- Piston rod of a short cylinder in a grab tine: bore 63 mm, stroke 134 mm.
- Datum: the cap's inner face, with the rod fully in. The rod's end stops against this face, and oil must still get behind the piston.
- Piston: 33 mm long, M24 x 1.5 inside, with a recess for an O-ring at its rod side. It must clear the cap by 3 mm.
- Gland: bore, seal and wiper for a 35 mm rod. They are pushed on from the piston's end.
- Eye: a cross tube of 54 mm with a 22 mm round pocket. The pocket's floor lies 237.5 mm from the datum.
- Loads at 250 bar: 78 kN push, 54 kN pull. Pins are 439 mm apart at full stroke.
- Dirt, bark and rain on the bare rod.
- 300 a year.

The rod is a straight bar with a turned end at each side. C45 bright bar is strong enough, takes hard chrome and can be welded to the eye with preheat.

Buckling is no danger: π² × 205,000 × 72,800 / 439² gives about 760 kN against 78 kN. Pull decides at the thread. Its relief is 21.7 mm across, so 54 kN / 370 mm² = 146 MPa.

At the inner end a nose, 21 mm across and 3 mm long, meets the cap and keeps the piston off it for the oil. The M24 thread follows, then a shoulder at 36 mm on which the piston seats. A 5 mm cone from 33 mm leads the gland's seals on.

At the eye a 21.65 mm spigot, 4 mm long, centres the rod in the pocket. A 45° slope behind it forms the groove for the weld. The shank is ground to 34.9 mm and chromed after welding, up to the seam.

The model, in FreeCAD:

```python
"""Rod."""

import FreeCAD as App
import Part
from FreeCAD import Vector

ROD_PIN = Vector(580, 481, 0)
BASE_PIN = Vector(275, 498, 0)
SLIP = 0.35  # of the eye's pocket round the spigot, on the diameter
LEAD = 1  # lead-in chamfer
RELIEF_W, RELIEF_DEEP = 3, 1.15  # width and depth of the relief behind the thread
ROD_D = 35
EYE_D = 54
EYE_SEAT, EYE_SPIGOT = 23, 22  # floor and width of the pocket in the rod's eye
CAP_X, CAP_FLANGE, CAP_PLUG = 31, 7, 7
ROD_NOSE_D, ROD_NOSE_L = 21, 3  # stops on the cap
ROD_CONE, ROD_CONE_D = 5, 33  # lead-in for the seals
PISTON_L, PISTON_THREAD, PISTON_PLAY = 33, 24, 0.1
CLOSED_L = (ROD_PIN - BASE_PIN).Length
BARREL_X = CAP_X + CAP_FLANGE
ROD_X = BARREL_X + CAP_PLUG
ROD_SHOULDER = ROD_NOSE_L + PISTON_L
ROD_L = CLOSED_L - EYE_SEAT - ROD_X
EYE_DEEP = EYE_D / 2 - EYE_SEAT
ROD_PREP = (ROD_D - EYE_SPIGOT) / 2


def turned(*points):
    """Half the section of a round piece about z, from (diameter, z) corners."""
    corners = [Vector(d / 2, 0, z) for d, z in points]
    return Part.Face(Part.makePolygon(corners + corners[:1]))


d, spigot = ROD_D - PISTON_PLAY, EYE_SPIGOT - SLIP
relief = PISTON_THREAD - 2 * RELIEF_DEEP
half = turned(
    (0, 0),
    (ROD_NOSE_D - 2 * LEAD, 0),
    (ROD_NOSE_D, LEAD),
    (ROD_NOSE_D, ROD_NOSE_L),
    (PISTON_THREAD - 2 * LEAD, ROD_NOSE_L),
    (PISTON_THREAD, ROD_NOSE_L + LEAD),
    (PISTON_THREAD, ROD_SHOULDER - RELIEF_W),
    (relief, ROD_SHOULDER - RELIEF_W),
    (relief, ROD_SHOULDER),
    (ROD_CONE_D, ROD_SHOULDER),
    (d, ROD_SHOULDER + ROD_CONE),
    (d, ROD_L - EYE_DEEP - ROD_PREP),
    (spigot, ROD_L - EYE_DEEP),
    (spigot, ROD_L),
    (0, ROD_L),
)
rod = half.revolve(Vector(0, 0, 0), Vector(0, 0, 1), 360)

result = rod
Part.show(result)
```
